- Carries a servo motor's rear bearing and resolver inside the housing.
- Datum: the face that bears on the housing's inner ledge; plus is toward the rotor.
- Housing: bore 124 H7 ahead of the ledge, 134 behind it; four M4 threads on a 137 circle from 57°, in pockets 9 wide.
- Bearing 20 x 47 x 14, front face at +39; behind it a wave washer and shim, 1.35 together, push with 90 N.
- Coil ends fill radius 37 to 60 down to +28, with plugs on them down to +15 and two brake leads behind them, near 203°, down to +10.
- The rotor turns from +43 on; the rear cover's lip reaches in to -8.5, behind the heads of the M4 screws.
- Resolver: 52.4 across, front face at +20, turned to zero and then held by three clamps (M3, 63 circle from 30°, seats at +8).
- Leads already hang at the top when the shield goes in.
- An earth lug needs an M4 thread.
- Inside a sealed motor; 3,000 a year.

The bearing's place lies mostly ahead of the coil ends' rear face, so the shield can't be flat. A cone, 4 mm thick along the axis, runs from the rim to a hub that stands inside the winding, about 10 mm clear of it. Turned from solid this shape would be mostly chips; as an A380 pressure die casting it needs only its seats and holes machined.

The bearing bore, 47.02, and the 123.99 spigot are turned in one chucking, along with a 53.6 band on the hub by which the piece is held afterwards. The bore's floor at +23.65 leaves exactly the washer and shim behind the ring.

From the rear, a 52.42 seat 12 deep lets the resolver turn before three M3 bosses take its clamps.

Four ears, 4 thick, take the M4 screws. A notch 36 wide, open at the top, lets the shield slide in under the leads. The earth screw has a boss of its own.

That boss must also leave the die. If it were 11 long and ended level under the sloping cone, its outer edge would stand up to 2.3 out of the cone's front, where its 3° draft leans the wrong way, and its inner edge would stop up to 0.5 short of the cone's back. So it is 13 long, which takes its inner edge 1.5 into the cone's wall, and is trimmed along the middle of that wall. The three clamp bosses, which would stand 0.3 proud at 11 long, are made the same way, and the cone's front stays plain.

The part in CadQuery (millimetres):

```python
"""Rear shield, drawn from the ears' bearing face. Constants that end in _Z are places in the whole motor, from its flange face, with plus toward the shaft's tip."""

import math
import cadquery as cq

LEAD_IN = 0.5  # chamfer on the bores and the spigot
SEAM_Z = -17  # front shield to housing
SHIELD_ANGLE = 57
CLEARANCE = {3: 3.4, 4: 4.5, 5: 5.5, 6: 6.6}
PITCH = {3: 0.5, 4: 0.7, 5: 0.8, 6: 1, 12: 1, 20: 1.5}
HOUSING_L = 184
HOUSING_END_Z = SEAM_Z - HOUSING_L
REAR_SEAT_L = 10
REAR_SHIELD_Z = HOUSING_END_Z + REAR_SEAT_L  # the floor on which the rear shield's rim and ears bear
EAR_CIRCLE = 137
RIM_D, RIM_BORE, RIM_T = 128, 118, 8
REAR_SPIGOT_D, REAR_SPIGOT_L = 123.99, 3.5  # j6 in the housing's H7
EAR_W, EAR_T = 8, 4
HUB_D, HUB_TOP = 56, 40
HUB_GRIP_D, HUB_GRIP_L = 53.6, 12  # turned true, to be held by
CONE_TOP, CONE_T = 24, 4
REAR_BEARING = (20, 47, 14)  # 6204-2RS
REAR_BEARING_Z = -152  # its front face
REAR_BORE, HUB_WALL_BORE = 47.02, 38
WAVE_T = 0.6
ROTOR_FLOAT = 0.25  # a push moves the shaft this far to the rear, until the wave washer is flat; that keeps the gap of the motor's holding brake within 0.55
WAVE_H = WAVE_T + ROTOR_FLOAT
WAVE_SHIM = (37.1, 46.7, 0.5)  # DIN 988, picked to set the float; keeps the washer's crests off the aluminium
WAVE_SEAT = REAR_BEARING_Z - REAR_BEARING[2] - WAVE_H - WAVE_SHIM[2] - REAR_SHIELD_Z
RESOLVER_SEAT_D, RESOLVER_TUBE_D, RESOLVER_FLOOR, CLAMP_FACE = 52.42, 60, 20, 8
CLAMP_CIRCLE, CLAMP_ANGLE, CLAMP_BOSS, CLAMP_TAP, CLAMP_DRILL = 63, 30, 8, 8.2, 9.5
NOTCH_W, NOTCH_FLOOR, NOTCH_R = 36, 42, 5  # open at the top, so that the shield slides in under the leads
EARTH_AT = (-46, 0)
EARTH_BOSS = 9
BOSS_H = 13  # reaches into the cone's wall all round, and is trimmed there
DIE_DRAFT = 3
COVER_DRAFT = 1.5


def polar(radius, angle):
    return radius * math.cos(math.radians(angle)), radius * math.sin(math.radians(angle))


def circle_of(diameter, first, count=4):
    return [polar(diameter / 2, first + k * 360 / count) for k in range(count)]


EAR_HOLES = circle_of(EAR_CIRCLE, SHIELD_ANGLE)
CLAMP_HOLES = circle_of(CLAMP_CIRCLE, CLAMP_ANGLE, 3)


def rise(depth, draft):
    return depth * math.tan(math.radians(draft))


def turned(*corners):
    """A round piece, from its half section's (radius, z) or (radius, z, corner radius)."""
    points = [c[:2] for c in corners]
    section = cq.Sketch().polygon(points + points[:1])
    for r, z, size in (c for c in corners if len(c) == 3):
        section = section.reset().vertices(cq.selectors.NearestToPointSelector((r, z, 0))).fillet(size)
    return cq.Workplane("XZ").placeSketch(section.reset()).revolve(360, (0, 0, 0), (0, 1, 0))


def ring(bore, outside, z0, z1):
    return turned((bore / 2, z0), (outside / 2, z0), (outside / 2, z1), (bore / 2, z1))


def tapped(d, tap_depth, drill_depth):
    """A blind hole that ends in the drill's point, from z = 0 up."""
    drill = d - PITCH[d]
    return turned((0, 0), (d / 2, 0), (d / 2, tap_depth), (drill / 2, tap_depth), (drill / 2, drill_depth), (0, drill_depth + 0.18 * drill))


def lead_notch(z, grow):
    height = RIM_D / 2
    return (
        cq.Sketch()
        .push([(0, NOTCH_FLOOR - grow + height / 2)])
        .rect(NOTCH_W + 2 * grow, height)
        .reset()
        .vertices()
        .fillet(NOTCH_R + grow)
        .reset()
        .moved(cq.Location(cq.Vector(0, 0, z)))
    )


def cone_boss(place, d, face):
    """A boss behind the cone. It ends inside the cone's wall, so that nothing stands out of the front."""
    middle = CONE_T / 2
    boss = cq.Solid.makeCone(d / 2, d / 2 + rise(BOSS_H, DIE_DRAFT), BOSS_H, cq.Vector(*place, face), cq.Vector(0, 0, 1))
    return cq.Workplane(obj=boss).intersect(
        turned((0, -RIM_T), (RIM_BORE / 2, -RIM_T), (RIM_BORE / 2, REAR_SPIGOT_L - middle), (HUB_D / 2, CONE_TOP - middle), (0, CONE_TOP - middle))
    )


def rear_shield_body():
    """The shield without its bores and holes. z = 0 is the ears' bearing face, and the hub points to +z."""
    hub, tube, rim, bore, spigot = HUB_D / 2, RESOLVER_TUBE_D / 2, RIM_D / 2, RIM_BORE / 2, REAR_SPIGOT_D / 2
    slope = (CONE_TOP - REAR_SPIGOT_L) / (bore - hub)
    under = CONE_TOP - CONE_T - slope * (tube - hub)  # where the cone's back meets the resolver's tube
    shield = turned(
        (0, HUB_TOP), (hub - rise(HUB_TOP - CONE_TOP, DIE_DRAFT), HUB_TOP), (hub, CONE_TOP, 2), (bore, REAR_SPIGOT_L),
        (spigot, REAR_SPIGOT_L), (spigot, 0), (rim, 0), (rim - rise(RIM_T, DIE_DRAFT), -RIM_T),
        (bore + rise(RIM_T, DIE_DRAFT), -RIM_T), (bore, REAR_SPIGOT_L - CONE_T, 2), (tube, under, 1.5),
        (tube - rise(under - CLAMP_FACE, DIE_DRAFT), CLAMP_FACE), (0, CLAMP_FACE),
    )
    ear = (  # ears for its screws
        cq.Workplane("XY")
        .moveTo(rim - 2, -EAR_W / 2)
        .lineTo(EAR_CIRCLE / 2, -EAR_W / 2)
        .threePointArc((EAR_CIRCLE / 2 + EAR_W / 2, 0), (EAR_CIRCLE / 2, EAR_W / 2))
        .lineTo(rim - 2, EAR_W / 2)
        .close()
        .extrude(-EAR_T, taper=COVER_DRAFT)
    )
    for k in range(4):
        shield = shield.union(ear.rotate((0, 0, 0), (0, 0, 1), SHIELD_ANGLE + k * 90))
    for places, d, face in ((CLAMP_HOLES, CLAMP_BOSS, CLAMP_FACE), ([EARTH_AT], EARTH_BOSS, 0)):
        for place in places:
            shield = shield.union(cone_boss(place, d, face))
    notches = [lead_notch(z, rise(abs(z), DIE_DRAFT)) for z in (-2 * RIM_T, 0, CONE_TOP)]
    return shield.cut(cq.Workplane("XY").placeSketch(*notches).loft(ruled=True))


bearing, seat, spigot = REAR_BORE / 2, RESOLVER_SEAT_D / 2, REAR_SPIGOT_D / 2
shield = (
    rear_shield_body()
    .cut(turned((0, HUB_TOP), (bearing + LEAD_IN, HUB_TOP), (bearing, HUB_TOP - LEAD_IN), (bearing, WAVE_SEAT), (HUB_WALL_BORE / 2, WAVE_SEAT),
                (HUB_WALL_BORE / 2, RESOLVER_FLOOR), (seat, RESOLVER_FLOOR), (seat, CLAMP_FACE + LEAD_IN), (seat + LEAD_IN, CLAMP_FACE), (0, CLAMP_FACE)))
    .cut(turned((spigot - LEAD_IN, REAR_SPIGOT_L), (spigot, REAR_SPIGOT_L), (spigot, REAR_SPIGOT_L - LEAD_IN)))
    .cut(ring(HUB_GRIP_D, HUB_D + 2, HUB_TOP - HUB_GRIP_L, HUB_TOP))
    .copyWorkplane(cq.Workplane("XY", origin=(0, 0, HUB_TOP)))
    .pushPoints(EAR_HOLES)
    .hole(CLEARANCE[4])
    .pushPoints([EARTH_AT])
    .hole(4)
)
for x, y in CLAMP_HOLES:
    shield = shield.cut(tapped(3, CLAMP_TAP, CLAMP_DRILL).translate((x, y, CLAMP_FACE)))

result = shield
```
